Job: let a track drive one half of a pool robot's brush roller, and carry that half's outer end. Datum: the track's inner edge; Z outward along the roller's axis.

- Track: 22 mm wide, teeth 3 mm high at 11.7 mm pitch, band 3.2 mm thick, pitch line at 37.2 mm radius. In a stall it pulls 180 N.
- Roller tube: its mouth is at Z = -13, 44 mm bore, with four inner ribs 2 mm wide and 3.6 mm high at 90°.
- Bearing: a fixed plastic sleeve from Z = 22.6 to 37, its bore 20.4 mm narrowing to 20.1 mm.
- A loose 14 mm steel axle ends at Z = -8 and has to stay captive.

Allow 190 N on the bearing, for the robot set down full of water plus the track's tension. 60 rpm, under water with sand; the roller must flood. 60,000 a year.

The pitch radius and tooth pitch give a 20-tooth wheel: 20 × 11.7 / 2π = 37.2 mm. I mould wheel, journal and tube plug as one piece in acetal, which is tough and slides well in water.

A stall puts 180 N × 37.2 mm = 6.7 N m through the joint with the tube. Four curved lugs carry it. They reach 13.6 mm into the tube, fill the spaces between its ribs and are 0.04 mm oversize in radius, so they centre the cap as they are pressed in.

The journal is 20 mm across and cored to about 15 mm. With 190 N at mid-bearing, 7.5 mm from the wheel's outer face, it sees 1,425 / 534 = 2.7 MPa there. But at the wheel's inner side a disc only 2.4 mm thick spans the 7.8 mm between hub and lugs. The lever to that disc is 31.6 mm and the moment 190 × 31.6 = 6,000 N mm, which would bend the disc alone, as a ring-shaped plate round a stiff hub, to roughly 40 to 57 MPa. Acetal yields at about 65 MPa, and the bending turns with the roller, so the disc alone is too weak. Six ribs therefore run from the hub to the toothed rim, clear of the flood holes. They are 2 mm thick at the disc and, with their draft, 1.5 mm at their top. Even if they carried the whole moment alone, they would see 2,000 / 117 = 17 MPa, about a quarter of the yield. They end at Z = 20, 2.3 mm short of the wheel's outer face, so that water also reaches the two spaces between them that have no flood hole. A blind sleeve takes the axle with 0.4 mm of play at its bottom, 1 mm at its mouth and 0.5 mm endways. A flange at the inner side guides the track, and four 5 mm holes, with the gaps between the lugs, let wheel and tube flood.

The part in CadQuery (millimetres):

```python
"""End cap. A roller's track wheel with its lugs and journal; Z runs outward from the track's inner edge."""

import math
import cadquery as cq

DRAFT = 0.012                 # least slope of a moulded face, 0.7 degrees
TUBE_R = 24
TUBE_X = (1.9, 163)
TOOTH_PITCH = 11.7
CAP_TEETH = 20
CAP_R = CAP_TEETH * TOOTH_PITCH / math.tau
TRACK_X = 176
BAND = 3.2
TOOTH_H = 3
JOURNAL_D = 20
JOURNAL_END_X = 213
RIM_X = 198.6
AXLE_D = 14
AXLE_HALF = 168


def polar(r, degrees):
    return r * math.cos(math.radians(degrees)), r * math.sin(math.radians(degrees))


def outline(corners, z, inset=0.0):
    """A wire at height z through corners (u, v), counter-clockwise, moved inward by inset."""
    points, moved = [cq.Vector(u, v, z) for u, v in corners], []
    for k, here in enumerate(points):
        before = (here - points[k - 1]).normalized()
        after = (points[(k + 1) % len(points)] - here).normalized()
        moved.append(here + cq.Vector(0, 0, 1).cross(before + after) * (inset / (1 + before.dot(after))))
    return cq.Wire.makePolygon(moved, close=True)


def turned(*points):
    """A solid of revolution about Z, from a section through points (r, z)."""
    return cq.Workplane("XZ").polyline(points).close().revolve(360, (0, 0), (0, 1))


def post(d, z0, z1, draft=DRAFT):
    """A round boss or cored hole, d across at z0, that narrows toward z1."""
    tip = d / 2 - abs(z1 - z0) * draft
    return turned((0, z0), (d / 2, z0), (tip, z1), (0, z1))


def rib(x, y, z0, z1):
    """A drafted rib over the ranges x and y, rooted at z0."""
    (x0, x1), (y0, y1) = x, y
    return (
        cq.Workplane("XY", origin=((x0 + x1) / 2, (y0 + y1) / 2, z0))
        .rect(x1 - x0, y1 - y0)
        .extrude(z1 - z0, taper=math.degrees(math.atan(DRAFT)))
    )


def toothed(teeth, pitch_r):
    """The outline of a wheel for the track, with a gap on its Y axis."""
    top, corners = pitch_r - BAND / 2 - 0.05, []
    for k in range(teeth):
        for r, across in ((top, -3.3), (top - TOOTH_H - 0.4, -2.0), (top - TOOTH_H - 0.4, 2.0), (top, 3.3)):
            corners.append(polar(r, 90 + k * 360 / teeth + math.degrees(across / r)))
    return corners


TUBE_WALL, TUBE_RIB, TUBE_DRAFT = 2, 2, 0.018


def lugs(root, mouth, tip):
    """Four arcs that are pressed into the tube's mouth from rib to rib, centre it and carry the torque."""
    outer = TUBE_R - TUBE_WALL + 0.04 + abs(mouth - root) * TUBE_DRAFT
    way, lean = math.copysign(1, tip - root), abs(tip - root) * TUBE_DRAFT
    sections = []
    for z, inset in ((root, 0), (tip - way * 0.6, lean), (tip, lean + 0.5)):
        (r0, r1), side = (outer - 2.8 + inset, outer - inset), TUBE_RIB / 2 + 0.15 + inset
        near, far = (math.sqrt(r * r - side * side) for r in (r0, r1))
        arc = (
            cq.Workplane("XY", origin=(0, 0, z))
            .moveTo(near, side)
            .lineTo(far, side)
            .threePointArc(polar(r1, 45), (side, far))
            .lineTo(side, near)
            .threePointArc(polar(r0, 45), (near, side))
            .wire()
        )
        sections.append(arc.val())
    lug = cq.Workplane(obj=cq.Solid.makeLoft(sections, True))
    return [lug.rotate((0, 0, 0), (0, 0, 1), 90 * k) for k in range(4)]


face, rim, tip, floor = TUBE_X[1] + 0.4 - TRACK_X, RIM_X - 0.3 - TRACK_X, JOURNAL_END_X - TRACK_X, AXLE_HALF + 0.5 - TRACK_X
r, root, flange, bore = JOURNAL_D / 2, CAP_R - BAND / 2 - TOOTH_H - 0.45, CAP_R + BAND / 2 - 0.5, AXLE_D / 2 + 0.2

teeth = toothed(CAP_TEETH, CAP_R)
wheel = cq.Solid.makeLoft([outline(teeth, -1), outline(teeth, rim, 0.27)], True)
disc = turned((0, -3), (flange - 2.5, -3), (flange - 2.3, face), (flange - 0.2, face), (flange, -2),
              (flange - 0.02, -1.2), (flange - 0.8, -0.6), (0, -0.6))
journal = turned((0, face - 20), (r - 1, face - 20), (r - 0.4, face - 19), (r - 0.17, face), (r + 1.4, face),
                 (r + 1.6, -2), (r + 1.25, rim), (r, rim),
                 (r - 0.18, tip - 0.7), (r - 0.8, tip), (0, tip))
part = (
    cq.Workplane(obj=wheel)
    .cut(post(2 * root - 4.2, rim + 1, -0.6))
    .union(disc)
    .union(journal)
)

# the axle's blind bore, and the journal's core
part = part.cut(turned((0, face - 20), (bore + 0.8, face - 20), (bore + 0.3, face - 19), (bore, floor), (0, floor)))
part = part.cut(post(2 * r - 4.6, tip, floor + 2.6))

for lug in lugs(-2, TUBE_X[1] - TRACK_X, face - 14):
    part = part.union(lug)

# ribs that take the journal's bending off the disc; water passes over their tops
spoke = rib((r + 0.5, root - 1), (-1, 1), -1, rim - 2.3)
for k in range(6):
    part = part.union(spoke.rotate((0, 0, 0), (0, 0, 1), 60 * k))

# the wheel floods through these holes, and the tube between the lugs
part = part.cut(
    cq.Workplane("XY", origin=(0, 0, -4))
    .polarArray(TUBE_R + 2, 45, 360, 4)
    .circle(2.5)
    .extrude(4)
)

result = part
```
